This shaft joins a gear wheel to a toy quadcopter's propeller above it. Heights are in mm from the underside of the wheel's hub.

- Wheel: hub from 0 to 3.6, bore 1.95, to be pressed on.
- Two oil-soaked bronze bushes, bore 2.0, at 4.0 to 6.5 and 17.7 to 20.2.
- Propeller: bore 2.0 from 20.4 to 30.2, with a flat 0.72 off the axis that begins at 25.5. A 1.2 screw crosses it at 28.2, square to the flat.
- The housing's floor is at −1.1. With the propeller off, the shaft may drop only a little, so that the screw still finds its hole.
- Lift pulls up with 0.45 N. A blocked propeller loads it with 20 mN m. Speed is 5,200 rpm.
- 400,000 a year.

At 400,000 a year I head this pin from stainless wire, which forms its 3 mm head without waste. Drilling and grinding follow.

The head sits under the wheel's hub, so lift can't pull the shaft out through it. It is 0.6 mm high and ends 0.5 mm above the housing's floor, which is as far as the shaft can drop.

For the wheel's hub the pin stays at 2.0 mm, a press of 0.05 mm. Above that it is 1.96 mm, to run in the bushes with 0.04 mm of play.

The flat starts at 25.2, just below the propeller's own, and lies 0.7 mm off the axis, so it slips in with 0.02 mm to spare. It takes the torque and turns the cross hole into line. That hole is 1.3 mm across and leaves 0.33 mm of steel on each side, the weakest place of the shaft. The tip is bevelled by 0.3 mm to find the bores.

The model, in FreeCAD:

```python
"""Rotor shaft. A headed pin: plain and pressed into the gear, ground where it runs, with a flat and a cross hole for the propeller.

Heights are counted from the ground the quadcopter stands on; the underside of the wheel's hub is at 64.8.
"""

import FreeCAD as App
import Part
from FreeCAD import Vector

CROSS_Z = 93
FLAT_X, FLAT_LOW = -0.7, 90  # a flat on shaft and hub drives the propeller and lines up the cross holes
SCREWS = {1.7: (3.2, 1.4, 3.5, 1.9, 1.3), 1.4: (2.7, 1.15, 3.0, 1.6, 1.1), 1.2: (2.3, 1.0, 2.6, 1.3, 1.0)}
WHEEL_HUB_LOW = 64.8
WHEEL_HUB_TOP = 68.4
SHAFT_D, SHAFT_PLAY, SHAFT_TOP, SHAFT_HEAD_D, SHAFT_HEAD_HIGH = 2, 0.04, 94.8, 3, 0.6


def flat_cut(x, low):
    """What a flat at x takes off the end of a shaft, from the height low."""
    return Part.makeBox(x + SHAFT_D, 2 * SHAFT_D, SHAFT_TOP + 1 - low, Vector(-SHAFT_D, -SHAFT_D, low))


low, seat, run = WHEEL_HUB_LOW - SHAFT_HEAD_HIGH, SHAFT_D / 2, (SHAFT_D - SHAFT_PLAY) / 2

head = Part.makeCylinder(SHAFT_HEAD_D / 2, SHAFT_HEAD_HIGH, Vector(0, 0, low))
rim = [e for e in head.Edges if isinstance(e.Curve, Part.Circle) and abs(e.CenterOfMass.z - low) < 1e-6]
head = head.makeFillet(0.2, rim)

shaft = head.multiFuse([
    Part.makeCylinder(seat, WHEEL_HUB_TOP - WHEEL_HUB_LOW, Vector(0, 0, WHEEL_HUB_LOW)),
    Part.makeCylinder(run, SHAFT_TOP - 0.3 - WHEEL_HUB_TOP, Vector(0, 0, WHEEL_HUB_TOP)),
    Part.makeCone(run, run - 0.3, 0.3, Vector(0, 0, SHAFT_TOP - 0.3)),
]).removeSplitter()
shaft = shaft.rotated(Vector(0, 0, 0), Vector(0, 0, 1), 97)  # keeps the seam clear of the flat and the cross hole

shaft = shaft.cut(flat_cut(FLAT_X, FLAT_LOW))
shaft = shaft.cut(Part.makeCylinder(SCREWS[1.2][3] / 2, 2 * SHAFT_D, Vector(-SHAFT_D, 0, CROSS_Z), Vector(1, 0, 0)))

result = shaft
Part.show(result)
```
